Each motor controller of a delivery drone sits in a round plastic pod, closed by a flat metal lid. Rain must stay out at the pod's rim and at the lid's three screws.

Requirements, from the lid's centre:

- Lid: 61.4 mm across, 1.5 mm thick aluminium.
- Pod rim: flat ring from 57.9 to 61.5 mm across. With the screws tight it stands 1.3 mm from the lid.
- Screws: inside 4.5 mm round metal spacers, on a radius of 23.5 mm, at 30, 150 and 270°. Around them the circuit board lies 1.4 mm from the lid.
- The spacers stop the lid, so the gaps don't depend on screw torque.
- The lid must not bow between its screws.
- -15 to 45 °C; the lid comes off for repairs.
- 3,000 a year.

The gaps are fixed, so thickness sets the squeeze. Closed-cell EPDM foam of 2 mm is pressed by 35 % at the rim and by 30 % at the screws. It takes up unevenness there with little force on a thin lid; solid rubber would push much harder for the same travel.

The ring runs from 55.2 to 61.4 mm across. That covers the rim to within 0.05 mm of its outer edge, with some to spare inside if it is laid a little off centre. Three eyes grow inward from the ring, each with a 4.5 mm hole and 3.1 mm of foam around it, so water that creeps in beside a screw can't spread over the board. Ring and eyes are one piece: nothing small can be forgotten at assembly.

A flat outline in sheet foam is die-cut in one stroke.

The model, in build123d:

```python
"""Pod gasket."""

import math
from functools import cache
from build123d import *

LID_D = 61.4
GASKET_T = 2
GASKET_WEB = 3
LID_SCREW_R = 23.5
LID_SCREW_START = 30
LIMITER_D = 4.5


def polar(radius, degrees):
    return radius * math.cos(math.radians(degrees)), radius * math.sin(math.radians(degrees))


LID_HOLES = [polar(LID_SCREW_R, LID_SCREW_START + 120 * k) for k in range(3)]


@cache
def make_pod_gasket():  # its three eyes seal the lid's screws
    with BuildPart() as gasket:
        with BuildSketch():
            Circle(LID_D / 2)
            Circle(LID_D / 2 - GASKET_WEB - 0.1, mode=Mode.SUBTRACT)
            with Locations(*LID_HOLES):
                Circle(LIMITER_D / 2 + GASKET_WEB + 0.1)
                Circle(LIMITER_D / 2, mode=Mode.SUBTRACT)
        extrude(amount=GASKET_T)
    return gasket.part


result = make_pod_gasket()
```
